Between the drawer and the tray of a plastic cabinet we need a fixed cross rail for the drawer's lock to engage. Three a year.

Datum: the middle of the line through the cabinet's front corners, x right, y inward; heights from the rail's underside. The front bows out 45 mm at 660 mm radius and is 3 mm thick, with an opening out to x ±216. Its returns end at y 28, and the side walls' inner faces are at x ±237. The tray's lip slides out just ahead, its rear face 24 mm behind the bow.

The lock's axis is at x 0, 22 mm below. Its cam, 2 mm thick, 13 wide and 30 in reach, swings from level right to upright at y -8.8.

A 15 mm square aluminium tube lies on top at y 22, on 2.9 mm screws at x ±65 and ±190. Someone may pull the locked drawer with 100 N.

The rail has to stop a cam and carry 100 N to the cabinet's walls without touching the tray's lip. It is flat, so it is routed from 6 mm ABS, which cements to the ABS cabinet; a 2 mm cutter makes the slot's corners. A laser would melt and char ABS this thick, and the fumes contain hydrogen cyanide.

The slot for the cam is 36 x 4.5 mm and lies off centre, from x -10 to 26, because the cam comes up from the right. At the rail's underside its tip is still about 20 mm out. The cam ends 8 mm up, so it passes right through the rail.

The front edge follows the bow 25 mm behind it, 1 mm clear of the lip. The rear edge is at y 42. Behind the slot 48 mm of plate remain, and the pull bends them to about 5 MPa.

The ends fill the corners behind the front and lap 14 mm past its returns onto the side walls. The tube stiffens the rail against being pried up.

CAD program (build123d, mm):

```python
"""Lock rail."""

import math
from build123d import *

CLEAR = {2.5: 2.9, 2.9: 3.2, 3.5: 3.9, 4: 4.5, 4.2: 4.5, 6: 6.6}
CAB_W = 480
PANEL = 3
PLATE = 6
BOW_R = 660
BOW_OUT = 45
CORNER_R = 9
CORNER_FLAT = 5
OPEN_X = 216
LOCK_L = 35
LOCK_RAIL_Y = 42
STIFFENER_SCREW_XS = (-190, -65, 65, 190)
STIFFENER_Y = 22
TRAY_GRIP = 18  # finger room between the tray's front and its lip
UP = Vector(0, 0, 1)
DOWN = Vector(0, 0, -1)
RIGHT = Vector(1, 0, 0)
ON = (Align.CENTER, Align.CENTER, Align.MIN)
SIDES = (1, -1)  # right, left
BOW_Y = BOW_R - BOW_OUT
BOW_ANGLE = math.degrees(math.asin((CAB_W / 2 - CORNER_R) / math.hypot(BOW_R - CORNER_R, CORNER_FLAT)) - math.atan(CORNER_FLAT / (BOW_R - CORNER_R)))
TRAY_LIP_DEPTH = PANEL + TRAY_GRIP
CAM_Y = LOCK_L + 1.2 - BOW_OUT


def place(origin, z=UP, x=None):
    """A place with its z axis, and its x axis if that matters."""
    return Location(Plane(origin, x_dir=x, z_dir=z))


def polar(r, degrees):
    return r * math.cos(math.radians(degrees)), r * math.sin(math.radians(degrees))


def holes(points, d, depth, way=DOWN):
    """Holes in the piece that is being built, from these points along this way."""
    with Locations(*[place(p, way) for p in points]):
        Cylinder(d / 2, depth, align=ON, mode=Mode.SUBTRACT)


def bow_point(angle, depth):
    x, y = polar(BOW_R - depth, angle - 90)
    return Vector(x, BOW_Y + y)


def cabinet_plan(depth, rear):
    """The cabinet's plan, this far inside its outer faces, back to y = rear."""
    along = Vector(*polar(CORNER_FLAT, BOW_ANGLE))
    start, centre = bow_point(BOW_ANGLE, depth), bow_point(BOW_ANGLE, CORNER_R) + along
    side = centre + RIGHT * (CORNER_R - depth)
    flip = lambda p, s: (s * p.X, p.Y)
    with BuildSketch() as plan:
        with BuildLine():
            ThreePointArc(flip(start, -1), bow_point(0, depth), start)
            for s in SIDES:
                Line(flip(start, s), flip(start + along, s))
                RadiusArc(flip(start + along, s), flip(side, s), s * (depth - CORNER_R))
                Line(flip(side, s), (s * side.X, rear))
            Line((-side.X, rear), (side.X, rear))
        make_face()
    return plan.sketch


def bow_plate(half, depth, rear):
    """A flat plate with straight sides whose front edge follows the bow."""
    with BuildSketch() as plate:
        with Locations((0, BOW_Y)):
            Circle(BOW_R - depth)
        with Locations((0, rear)):
            Rectangle(2 * half, 2 * BOW_Y, align=(Align.CENTER, Align.MAX), mode=Mode.INTERSECT)
    return plate.sketch


with BuildPart() as rail:
    with BuildSketch():
        add(cabinet_plan(PANEL, LOCK_RAIL_Y))
        Rectangle(2 * OPEN_X, 4 * BOW_OUT, mode=Mode.SUBTRACT)
        add(bow_plate(OPEN_X + 1, TRAY_LIP_DEPTH + PANEL + 1, LOCK_RAIL_Y))
        with Locations((8, CAM_Y)):
            RectangleRounded(36, 4.5, 1, mode=Mode.SUBTRACT)  # for the lock's cam
    extrude(amount=PLATE)
    holes([(x, STIFFENER_Y) for x in STIFFENER_SCREW_XS], CLEAR[2.9], PLATE, UP)

result = rail.part
```
